On the 1.0 mm shaft of a small motor, this pinion drives the first wheel of a servo's gear train at 4.7:1. The wheel has 47 teeth of module 0.2, 20° pressure angle and −0.42 profile shift, on an axis 5.7 mm away; measured from the end of the motor's front boss, its face lies between 0.35 and 1.05 mm and the shaft ends at 1.55 mm. Motor and pinion go in together through a 3.02 mm hole, the stall torque is 2 mN m, speed reaches about 21,600 rpm, and 200,000 are needed each year.

The ratio asks for ten teeth. So few would be undercut at 20°, so the profile is shifted outward by 0.42 modules, which also matches the wheel. The tip diameter comes to 2.57 mm and passes the 3.02 mm hole.

The tooth force is only 2 mN m / 1.0 mm = 2 N, so brass is strong enough. Drawn brass pinion wire brings the teeth ready made; the lathe only faces, chamfers, drills and parts it, and the bore is reamed.

The bore is 0.985 mm for a press fit on the shaft. That leaves 0.34 mm of metal under the tooth roots. The pinion is 1.4 mm long, twice the wheel's face, which gives the press fit length and lets the full teeth overlap the wheel by 0.2 mm below and 0.3 mm above. The axial position still matters, since only 0.15 mm is left to the motor's boss: the pinion is pressed on until the ram meets the shaft's end, and no further. The upper tooth ends are chamfered 0.2 mm to help the wheel slide into mesh.

CAD program (FreeCAD, mm):

```python
"""Motor pinion. z = 0 is its end toward the motor, 0.15 mm beyond the end of the motor's front boss; +Z points to the shaft's end."""

import math
import FreeCAD as App
import Part
from FreeCAD import Vector

EDGE = 0.15
ROOT_FILLET, TOOTH_CHAMFER = 0.38, 0.2  # in modules; at the end of a pinion, where its wheel slides into mesh

# A pinion shifted against undercut
MODULE, TEETH, PRESSURE, SHIFT = 0.2, 10, math.radians(20), 0.42
MOTOR_PINION_H = 1.4
MOTOR_PINION_BORE = 0.985


def involute(angle):
    return math.tan(angle) - angle


def polar(radius, degrees):
    return Vector(radius * math.cos(math.radians(degrees)), radius * math.sin(math.radians(degrees)), 0)


def tip_radius(module, teeth, shift):
    return module * (teeth / 2 + 1 + shift)


def gear_plan(module, teeth, pressure, shift):
    """The outline of a spur gear, with a tooth on +X: involute flanks, radial under the base circle, and filleted roots."""
    base = module * teeth / 2 * math.cos(pressure)
    tip = tip_radius(module, teeth, shift)
    root = module * (teeth / 2 - 1.25 + shift)
    at_base = (math.pi / 2 + 2 * shift * math.tan(pressure)) / teeth + involute(pressure)

    def half_tooth(radius):
        return math.degrees(at_base - involute(math.acos(min(base / radius, 1))))

    # The fillet touches the flank at the radius toe, and the root circle at the angle heel
    blend = ROOT_FILLET * module
    centre = root + blend
    toe = math.sqrt(centre ** 2 - blend ** 2)
    heel = half_tooth(base) + math.degrees(math.asin(blend / centre))
    crest, pitch = half_tooth(tip), 360 / teeth
    radii = [base + (tip - base) * share for share in (0, 0.1, 0.3, 0.6, 1)]

    def tooth_side(middle, side):
        """The fillet, the radial line and the involute of one side of a tooth, from the root to the tip."""
        low = polar(root, middle + side * heel)
        high = polar(toe, middle + side * half_tooth(toe))
        axis = polar(centre, middle + side * heel)
        toward = (low + high) * 0.5 - axis
        fillet = Part.Arc(low, axis + toward * (blend / toward.Length), high)
        line = Part.LineSegment(high, polar(base, middle + side * half_tooth(base)))
        flank = Part.BSplineCurve()
        flank.interpolate([polar(r, middle + side * half_tooth(r)) for r in radii])
        return [fillet.toShape(), line.toShape(), flank.toShape()]

    edges = []
    for middle in (k * pitch for k in range(teeth)):
        edges += tooth_side(middle, -1)
        edges.append(Part.Arc(polar(tip, middle - crest), polar(tip, middle), polar(tip, middle + crest)).toShape())
        edges += reversed(tooth_side(middle, 1))
        edges.append(Part.Arc(polar(root, middle + heel), polar(root, middle + pitch / 2),
                              polar(root, middle + pitch - heel)).toShape())
    return Part.Face(Part.Wire(edges))


def pinion_teeth(module, teeth, pressure, shift, height):
    """The teeth of a pinion, chamfered at the top."""
    crest = tip_radius(module, teeth, shift)
    blank = gear_plan(module, teeth, pressure, shift).extrude(Vector(0, 0, height))
    cone = Part.makeCone(crest - TOOTH_CHAMFER + height, crest - TOOTH_CHAMFER, height)
    # The cone's seam lies in a gap, so that it splits no tooth's chamfer
    cone.rotate(Vector(0, 0, 0), Vector(0, 0, 1), 180 / teeth)
    return blank.common(cone)


pinion = pinion_teeth(MODULE, TEETH, PRESSURE, SHIFT, MOTOR_PINION_H)
pinion = pinion.cut(Part.makeCylinder(MOTOR_PINION_BORE / 2, MOTOR_PINION_H))
pinion = pinion.cut(Part.makeCone(MOTOR_PINION_BORE / 2 + EDGE, MOTOR_PINION_BORE / 2, EDGE))

result = pinion
Part.show(result)
```
